The electronics in a robot's hull are cooled by a standard fan on the deck, 92 × 92 × 25 mm with holes 82.5 mm apart, which blows upward; this cover holds the fan over an 88 mm hole in the 4 mm deck. All sizes are from that hole's centre: four 2.9 mm tapping screws, 13 mm long, come up through the deck on a 104 mm square, a foam filter 100 mm across and 15 mm thick lies on the deck under the fan, and handles leave 65 mm free to each side. M4 screws come up through the fan, and knobs on their ends hold a wire guard on top. It stands in rain, gets knocked by hands and gear, and 20 are made a year.

Hanging the fan under the cover's roof lets one piece hold the fan, guard it and press the filter down. The cover is 42 mm high to the top of its 3 mm roof, so the 25 mm fan ends 14 mm above the deck and squeezes the 15 mm foam by 1 mm. Air cannot pass round the filter's face.

PA12 printed in powder suits 20 a year, and the screw posts grow out of the corners without a tool. The outside is 116 mm square, which leaves 7 mm to the handles. The walls are 3 mm, and the upper edges are rounded at 2.5 mm for hands and straps.

The roof has an 88 mm opening, as large as the deck's, and four 4.5 mm holes for the fan. A rim 3 mm wide and 3 mm high runs round the opening, because rain that lands beside it on a flat roof would run in. Pads of the same height round the fan's holes carry the guard level with the rim, so the rim needs no gaps for the guard's spokes. Each corner post has a 2.3 mm pilot hole, 11 mm deep, for the 9 mm of screw that stands above the deck. No head of these screws shows on the outside.

The cover alone would not keep rain out of the hull: it would fall through the 88 mm opening and the fan, and drip through the foam. So two things are asked of the guard's designer. One is a solid hood of 2 mm sheet, 120 mm square, with edges that reach 15 mm below its underside. The other is knobs 25 mm high and 14 mm thick, threaded M4 right through: they hold the guard, and four M4 × 10 screws in their tops hold the hood. The fan's 40 mm screws reach 7.4 mm into them.

The hood leaves 5 mm to the handles. With the 3 mm rim and the 1.6 mm guard under the knobs, its edges hang 3 + 1.6 + 25 − 15 = 14.6 mm above the roof, and 11.6 mm above the rim. They lie 16 mm outside the opening, so rain that slants up to 45° comes down at least 4.4 mm outside it, beyond the rim. Air leaves under the edges through 4 × 120 × 14.6 = 7,000 mm², more than the opening's 6,080 mm². The hood and its screws end 76 mm above the deck, so the designer of the camera's cable, which loops over the cover, is asked to keep it at least 85 mm above the deck.

The part in CadQuery (millimetres):

```python
"""Fan cowl."""

import cadquery as cq

COWL_W = 116
COWL_H = 42
COWL_WALL = 3
COWL_RIM = 3  # width and height; keeps the roof's water out of the opening
COWL_SCREWS = 104
FAN_HOLES = 82.5
FAN_BORE = 88
CLEARANCE = 4.5  # M4
TAPPING_PILOT = 2.3

cavity = (
    cq.Workplane("XY")
    .rect(COWL_W - 2 * COWL_WALL, COWL_W - 2 * COWL_WALL)
    .extrude(COWL_H - COWL_WALL)
)
posts = (
    cq.Workplane("XY")
    .rarray(COWL_SCREWS, COWL_SCREWS, 2, 2)
    .circle(4.5)
    .extrude(COWL_H - COWL_WALL)
)

result = (
    cq.Workplane("XY")
    .rect(COWL_W, COWL_W)
    .extrude(COWL_H)
    .edges("|Z")
    .fillet(6)
    .faces(">Z")
    .edges()
    .fillet(2.5)
    .faces(">Z")
    .workplane(origin=(0, 0, 0))
    .circle(FAN_BORE / 2 + COWL_RIM)
    .rarray(FAN_HOLES, FAN_HOLES, 2, 2)  # pads that carry the guard level with the rim
    .circle(5)
    .extrude(COWL_RIM)
    .cut(cavity.cut(posts))
    .faces(">Z")
    .workplane(origin=(0, 0, 0))
    .pushPoints([(0, 0)])
    .hole(FAN_BORE)
    .faces(">Z")
    .workplane(origin=(0, 0, 0))
    .rarray(FAN_HOLES, FAN_HOLES, 2, 2)
    .hole(CLEARANCE)
    .faces("<Z")
    .workplane(origin=(0, 0, 0))
    .rarray(COWL_SCREWS, COWL_SCREWS, 2, 2)
    .hole(TAPPING_PILOT, 11.5)
)
```
